Each hand lever of a wheel vise turns between two upright plates on a cart's deck; this is the front one, and 40 are needed a year. Measured outboard from the cart's centreline and up from the deck, it holds a 12 mm pivot bolt at (254, 81), a 10 mm pawl pin at (228.7, 143.7) and a 12.7 mm stop rod at (311.9, 69.1), and must give access to a 10 mm link pin at (242.6, 22.1). The worker may press with 300 N at 412 mm from the pivot, also when the lever lies against the stop rod, 56 mm along it. Up to 170 mm above the deck, the open vise jaw reaches out to 205 mm, and the deck ends at 406 mm.

Against the stop, 300 N at the knob becomes 300 x 412 / 56 = 2.2 kN on the rod. The lever lies against this plate, not midway to the rear one, so this plate takes most of it. Even the whole load is only 2200 / (12.7 x 6.35) = 27 MPa in the rod's hole. The forces lie in the plate's own plane, so 6.35 mm of S235 is ample, and it welds easily to the deck.

The foot runs from 222 to 354 mm, 132 mm wide, to resist tipping across the cart. Upward the plate narrows to just what surrounds the pins. Its inner edge, at 216 mm or more, clears the open jaw, and the outer corners are rounded where hands pass.

Laser cutting makes the outline, the 13 mm hole for the stop rod, a 12 mm access hole in line with the link pin, and a 10 mm sight hole. The pivot hole (12.2 mm) and the pawl pin's hole (10.2 mm) are drilled in line with the rear plate after welding, since both carry moving parts.

The model, in build123d:

```python
"""Stand."""

from math import cos, radians, sin
from build123d import *

INCH = 25.4
T6 = 6.35
T8 = 7.94
TUBE_W = 2 * INCH  # the narrow side of every frame tube
RAIL_H = 6 * INCH
FLOOR_GAP = 1.5 * INCH
RAIL_TOP = FLOOR_GAP + RAIL_H
TOE_GAP = 2 * INCH  # from the lowered deck to the base, all round its edge: EN 1570-1 asks 50
SMALL_HOLE_D = 10.2
DECK_UNDER = RAIL_TOP + TOE_GAP + TUBE_W
DECK_TOP = DECK_UNDER + T8
LEVER_Y = 254
LEVER_Z = 381
STAND_OUTLINE = [(222, DECK_TOP), (354, DECK_TOP), (318, 428), (272, 460), (216, 460)]
STAND_R, ACCESS_D, SIGHT_HOLE, SIGHT_D = 14, 12, (306, 391), 10
LEVER_W = 25
CRANK = 60
CRANK_TURN = 256
LEVER_OPEN = -3
LEVER_SHUT = 83
LEVER_STOP_D, LEVER_STOP_AT, LEVER_STOP_HOLE = INCH / 2, 56, 13
PAWL_UP = 64
HUB_D = 19
PIVOT_HOLE = 12.2


def polar(length, angle, start=(0, 0)):
    return start[0] + length * cos(radians(angle)), start[1] + length * sin(radians(angle))


def turned(point, angle, start=(0, 0)):
    return polar(point[1], angle + 90, polar(point[0], angle, start))


def crank_pin(lever):
    return polar(CRANK, CRANK_TURN - lever, (LEVER_Y, LEVER_Z))


LEVER_STOP = turned(((LEVER_W + LEVER_STOP_D) / 2, LEVER_STOP_AT), -LEVER_SHUT, (LEVER_Y, LEVER_Z))
PAWL_PIVOT = turned((-(LEVER_W + HUB_D) / 2, PAWL_UP), -LEVER_OPEN)  # from the lever's pivot
PAWL_PIN = (LEVER_Y + PAWL_PIVOT[0], LEVER_Z + PAWL_PIVOT[1])


def outline(points, radii=None):
    """A polygon; radii gives the corners that are rounded, by their place in the list."""
    with BuildSketch() as shape:
        with BuildLine():
            Polyline(*points, close=True)
        make_face()
        for k, radius in (radii or {}).items():
            fillet(shape.vertices().sort_by_distance((*points[k], 0))[0], radius)
    return shape.sketch


def make_stand_plate(pivot_hole):
    """X outboard from the cart's centreline, Y above the floor."""
    with BuildPart() as stand:
        with BuildSketch():
            add(outline(STAND_OUTLINE, {2: 2 * STAND_R, 3: 3 * STAND_R, 4: STAND_R}))
            for place, d in ((LEVER_STOP, LEVER_STOP_HOLE), (crank_pin(LEVER_OPEN), ACCESS_D)):
                with Locations(place):
                    Circle(d / 2, mode=Mode.SUBTRACT)
        extrude(amount=T6 / 2, both=True)
        for place, d in (((LEVER_Y, LEVER_Z), pivot_hole), (PAWL_PIN, SMALL_HOLE_D)):
            with Locations(place):
                Hole(d / 2)
    return stand.part


with BuildPart() as stand:
    add(make_stand_plate(PIVOT_HOLE))
    with Locations(SIGHT_HOLE):
        Hole(SIGHT_D / 2)

result = stand.part
```
